This pin joins the rod of a balancing cylinder to a fork cast on a robot's link arm. It is put in from outside, as the last step of joining the two, and has to come out again the same way for repairs.

Depths from the floor of the recess in the fork's outer cheek:
- Recess for a head: 66 mm across and 40 mm deep.
- Bore through the outer cheek and into the inner one: 35 mm, ending blind at 132 mm.
- Gap between the cheeks: from 47 to 95 mm. It holds a spherical bearing with a 35 mm bore, 46.4 mm wide with its spacer rings.
- Three M6 threads in the recess's floor, evenly on a 50 mm circle.
- Load: 40 kN across the pin at most, through the bearing. The bearing takes the swing, so the pin stands still.
- Needed: 1,000 a year.

Both cheeks hold the pin, so it is in double shear: 20,000 N / 960 mm² = 21 MPa. Bending matters more. Even if the cheeks bear only 10 mm in from the gap and the bearing presses on the pin's middle alone, the stress is 20,000 × 34 / 4,200 = 162 MPa. 42CrMo4 takes that easily.

The pin is turned from heat-treated bar, then drilled and tapped. Its shank is 34.97 mm, a sliding fit that goes in by hand and comes out without a press. It is 128 mm long, which puts 33 mm into the inner cheek and stays 4 mm clear of the bore's end.

A head of 62 mm, 6 mm thick, drops into the recess with 2 mm to spare all round. Three M6 screws through it keep the pin from creeping out or turning. A 1 mm chamfer leads the end through the bearing.

A plain head couldn't be pulled out for repairs: the bore is blind, and 2 mm round a sunk head gives a tool nothing to hold. So the head has an M12 thread in its centre, 24 mm deep, for a puller. The hole for it ends 25 mm below the recess's floor, 22 mm short of the gap, so the pin is solid where it shears and bends.

The model, in OpenSCAD:

```openscad
// Fork pin.

$fn = 96;
eps = 0.01;

PITCH = 1.75;      // M12
CLEARANCE = 6.6;   // M6

pin_d = 34.97;
pin_end = -128;
flange_d = 62;
flange_top = 6;
edge = 1;

bolt_circle = 50;
bolt_count = 3;

thread_d = 12;
thread_depth = 24;
core = 10.3;
core_depth = thread_depth + ceil(2 * PITCH);

// The turned pin, with its square outside corners chamfered.
module fork_pin() {
    rotate_extrude()
        polygon([
            [0, pin_end],
            [pin_d / 2 - edge, pin_end],
            [pin_d / 2, pin_end + edge],
            [pin_d / 2, 0],
            [flange_d / 2 - edge, 0],
            [flange_d / 2, edge],
            [flange_d / 2, flange_top - edge],
            [flange_d / 2 - edge, flange_top],
            [0, flange_top]
        ]);
}

// A blind tapped hole down from z = 0. It ends in the drill's point.
module tapped() {
    rotate_extrude()
        polygon([
            [0, eps],
            [thread_d / 2, eps],
            [thread_d / 2, -thread_depth],
            [core / 2, -thread_depth],
            [core / 2, -core_depth],
            [0, -core_depth - 0.3 * core]
        ]);
}

difference() {
    fork_pin();

    for (k = [0 : bolt_count - 1])
        rotate([0, 0, 360 * k / bolt_count])
            translate([bolt_circle / 2, 0, -1])
                cylinder(d = CLEARANCE, h = flange_top + 1 + eps);

    // the thread in the middle takes a puller
    translate([0, 0, flange_top])
        tapped();
}
```
